All power, signals and air enter a robot at the back of its base. One panel closes the connector box there and carries the fittings.

Datum: the box's middle line and the floor; sideways, then up; mm.

- Box face: 110 wide, from 3 to 123 up. Six M4 threads at ±49 sideways and 12, 63 and 114 up.
- Main connector at (14, 84): body 38.5, square flange 52, four M3 screws on a 42 square.
- User connector at (14, 34): body 25.5, flange 36, four M3 screws on a 28 square.
- Two air fittings with M14 threads at (-29, 28) and (-29, 52).
- M4 earth stud at (-29, 96), for the site's earth wire. The panel must conduct to it.
- Plugs are pushed in and pulled by hand.
- Indoors, IP40. 800 a year.

This is a flat plate with holes, so it is laser cut from DC01 steel sheet. 3 mm is stiff enough for a hand pushing a large plug, and it gives an M3 screw six turns of thread. The connectors therefore screw straight into the panel, without nuts behind it.

The outline is 110 × 120 mm with 3 mm corners, to match the box. The connector holes are 39 and 26 mm, half a millimetre over the bodies, and the flanges cover them. The air fittings pass through holes of 14.4 mm and take nuts inside. Six clearance holes of 4.5 mm run along both edges.

The earth stud screws into an M4 thread in the sheet. The panel is zinc plated and not painted, because paint would insulate the stud from it.

The part in CadQuery (millimetres):

```python
"""Connector panel."""

import cadquery as cq

CLEAR = {2: 2.4, 2.5: 2.9, 3: 3.4, 4: 4.5, 5: 5.5, 6: 6.6, 8: 9}
RELIEF_H = 3
BOX_W = 110
BOX_H = 123
PANEL_T = 3
PANEL_SCREWS = [(y, z) for y in (-49, 49) for z in (12, 63, 114)]
MAIN_SOCKET = dict(y=14, z=84, d=43, length=22, flange=52, pitch=42)
USER_SOCKET = dict(y=14, z=34, d=30, length=12, flange=36, pitch=28)
AIR_INLETS, INLET_D, EARTH_AT = [(-29, 28), (-29, 52)], 14, (-29, 96)


def square(pitch):
    return [(x * pitch / 2, y * pitch / 2) for x, y in ((1, 1), (-1, 1), (-1, -1), (1, -1))]


def panel_threads():
    return [
        (3, (s["y"] + u, s["z"] + v)) for s in (MAIN_SOCKET, USER_SOCKET) for u, v in square(s["pitch"])
    ] + [(4, EARTH_AT)]


panel = (
    cq.Workplane("XY")
    .center(0, (BOX_H + RELIEF_H) / 2)
    .rect(BOX_W, BOX_H - RELIEF_H)
    .extrude(PANEL_T)
    .edges("|Z")
    .fillet(3)
)

holes = cq.Workplane("XY")
for socket in (MAIN_SOCKET, USER_SOCKET):
    holes = holes.pushPoints([(socket["y"], socket["z"])]).circle(socket["d"] / 2 - 2).extrude(PANEL_T)
holes = holes.pushPoints(AIR_INLETS).circle(INLET_D / 2 + 0.2).extrude(PANEL_T)
holes = holes.pushPoints(PANEL_SCREWS).circle(CLEAR[4] / 2).extrude(PANEL_T)
for thread, spot in panel_threads():
    holes = holes.pushPoints([spot]).circle(thread / 2).extrude(PANEL_T)

result = panel.cut(holes)
```
